Under the soft skin of a prosthetic hand a plate slides up and down to work the fingers. This part must keep the skin, and whatever is held, off that plate. x to the thumb, y to the palm, z to the fingers, in mm.

- The skin's inner face is a rounded oval. At z 70 it spans x -43.2 to 25.2 and reaches y 23.2; at z 44, x -38.2 to 24.2 and y 22.2.
- The sliding plate reaches y 19, out to x -29 and, as it moves, from z 54.5 to 93. Further out, to x -37, it reaches y 13.5.
- The hand's frame has its face at y 7, with 2.5 holes at (x, z) -35, 53; -29, 43; and 18.5, 89. A matching back part, with 1.7 pilot holes behind them, meets this one at y 5.5.
- The thumb and its drive need everything beyond x -11 clear between z 48 and 82, from x -11 to 6 also up to z 91, and beyond x -24 below z 48.
- Cover from about z 39 to 97.
- 300 a year.

The room is thin: 4 mm between plate and skin in the middle of the palm, and less toward the little finger. So the part is a shell that follows the skin's inner face, 0.08 mm inside it and about 1.1 mm thick. That leaves 3 mm over the plate in the middle. Toward the little finger it runs out: at x -29 and z 83, on the shell's upper edge, the full wall would leave only 0.15 mm when the plate is up, and sintering alone can be 0.3 mm out, so the shell could rub on the plate. So over the plate's edge, from x -30 to -25 and from z 54 up, the shell is hollowed from inside to a wall of 0.8 mm, about the least that sintering makes reliably. That leaves 0.5 mm there, and 0.2 mm if the sintering is 0.3 mm out. At x -37 the gap is 0.5 mm, enough for the sintering. The trial under a hard grip has to watch both places, the first above all, since the thinner wall yields more easily.

The thumb's side is cut away as the drive requires. What remains is the curved edge on the little finger's side and a strip near the index finger, and the curve gives the thin wall its stiffness. How far it yields under a hard grip has to be tried.

Three lugs stand on the frame. Each has a 2.5 mm hole sunk to a seat 1.5 mm above the frame, so one tapping screw clamps shell, frame and back part together and its head stays under the surface.

Sintered PA12 gives the double curve, the lugs and the opening in one piece, without a mould.

The part in CadQuery (millimetres):

```python
"""Palm shell. The firm palm under the skin; it keeps skin and object off the drive plate."""

import math
import cadquery as cq

CHASSIS_Y = (4, 7)
SKIN_WALL = 1.8
SHELL_WALL = 1.2
EDGE_WALL, PLATE_EDGE = 0.85, (-30, -25, 54, 90)  # the thinner wall over the sliding plate's edge, and where: x, x, z, z
PALM_FULLNESS = 2.6
PALM_ROWS = [  # z, little-finger edge, thumb edge, back, palm
    (24, -26, 27, -21, 21),
    (34, -32, 26, -21, 22),
    (44, -40, 26, -23, 24),
    (56, -44, 27, -24, 25),
    (70, -45, 27, -24, 25),
    (86, -46, 26, -23, 24),
    (104, -46, 24, -21, 22),
]
SHELL_OUTLINE = [(-50, 39), (-12, 39), (30, 44), (30, 97), (-8, 96), (-24, 88), (-35, 77), (-50, 58)]  # x, z
SHELL_SCREWS, THUMB_OPENING = [(-35, 53), (-29, 43), (18.5, 89)], [(-24, 30), (40, 30), (40, 82), (14, 82, 4), (6, 91, 6), (-11, 91, 6), (-11, 48, 3), (-24, 48, 4)]


def oblong(x0, x1, z0, z1):
    return [(x0, z0), (x1, z0), (x1, z1), (x0, z1)]


def across(y):
    """The workplane across Y, with x and z as its own axes; its normal is -Y."""
    return cq.Workplane("XZ", origin=(0, y, 0))


def prism(corners, start, end):
    """A prism along Y through corners (x, z) or (x, z, corner radius)."""
    body = across(start).polyline([corner[:2] for corner in corners]).close().extrude(start - end)
    for x, z, *r in corners:
        if r:
            body = body.edges(cq.selectors.NearestToPointSelector((x, (start + end) / 2, z))).fillet(r[0])
    return body


def blend(rows, at):
    """The row at a place between rows that begin with their place, on a curve that never overshoots."""
    k = max([0, *(i for i, row in enumerate(rows[:-1]) if row[0] <= at)])
    step = rows[k + 1][0] - rows[k][0]
    t = min(max((at - rows[k][0]) / step, 0), 1)

    def slope(i, column):
        rates = [(rows[j + 1][column] - rows[j][column]) / (rows[j + 1][0] - rows[j][0]) for j in (i - 1, i) if 0 <= j < len(rows) - 1]
        return 2 * rates[0] * rates[-1] / (rates[0] + rates[-1]) if rates[0] * rates[-1] > 0 else 0

    return [
        rows[k][c] + ease(t) * (rows[k + 1][c] - rows[k][c]) + step * t * (1 - t) * ((1 - t) * slope(k, c) - t * slope(k + 1, c))
        for c in range(1, len(rows[0]))
    ]


def ease(t):
    t = min(max(t, 0), 1)
    return t * t * (3 - 2 * t)


def steps(start, end, count):
    return [start + (end - start) * k / count for k in range(count + 1)]


def oval(a, b, fullness, angle):
    """The point of a superellipse that lies in that direction, as seen on its circle."""
    c, s = math.cos(math.radians(angle)), math.sin(math.radians(angle))
    grow = (abs(c) ** fullness + abs(s) ** fullness) ** (-1 / fullness)
    return a * c * grow, b * s * grow


def loop(points):
    """A smooth closed curve through points that fall into four quarters."""
    quarter, edges = len(points) // 4, []
    for first in range(0, len(points), quarter):
        ring = points[first:] + points[:first]
        ends = [((ring[k + 1] - ring[k - 1]) * 8 - ring[k + 2] + ring[k - 2]) / 12 for k in (0, quarter)]
        ends[0] += (ring[1] - ring[0] - ends[0]) * 0.05  # a hair of a corner keeps a loft's seams in line
        edges.append(cq.Edge.makeSpline(ring[: quarter + 1], ends, parameters=list(range(quarter + 1)), scale=False))
    return cq.Wire.assembleEdges(edges)


def sculpt(sections):
    return cq.Workplane(obj=cq.Solid.makeLoft([loop(points) for points in sections]))


def palm_point(z, angle, inset=0):
    x0, x1, y0, y1 = blend(PALM_ROWS, z)
    x, y = oval((x1 - x0) / 2 - inset, (y1 - y0) / 2 - inset, PALM_FULLNESS, angle)
    return cq.Vector((x0 + x1) / 2 + x, (y0 + y1) / 2 + y, z)


def palm_body(inset=0):
    levels = steps(PALM_ROWS[0][0], PALM_ROWS[-1][0], 16)
    return sculpt([[palm_point(z, 150 + 15 * k, inset) for k in range(24)] for z in levels])


def shell_room():
    return palm_body(SKIN_WALL + 0.08).intersect(prism(SHELL_OUTLINE, -40, 40))


SHELL_SPLIT, SHELL_SEAT = sum(CHASSIS_Y) / 2, CHASSIS_Y[1] + 1.5


def shell_lug(at):
    middle = (at[0] + math.copysign(10, at[0]), at[1])
    return across(CHASSIS_Y[1]).center(*middle).slot2D(20 + 6.2, 6.2).extrude(CHASSIS_Y[1] - 30)


shell = prism(oblong(-60, 40, 30, 100), SHELL_SPLIT + 0.1, 40).cut(palm_body(SKIN_WALL + SHELL_WALL))
for at in SHELL_SCREWS:
    shell = shell.union(shell_lug(at))
shell = shell.intersect(shell_room())
shell = shell.cut(prism(THUMB_OPENING, 0, 40))
shell = shell.cut(palm_body(SKIN_WALL + EDGE_WALL).intersect(prism(oblong(*PLATE_EDGE), 0, 40)))  # room for the plate's edge
shell = shell.cut(across(0).pushPoints(SHELL_SCREWS).circle(2.5 / 2).extrude(-40))
shell = shell.cut(across(SHELL_SEAT).pushPoints(SHELL_SCREWS).circle(4.5 / 2).extrude(SHELL_SEAT - 40))

result = shell
```
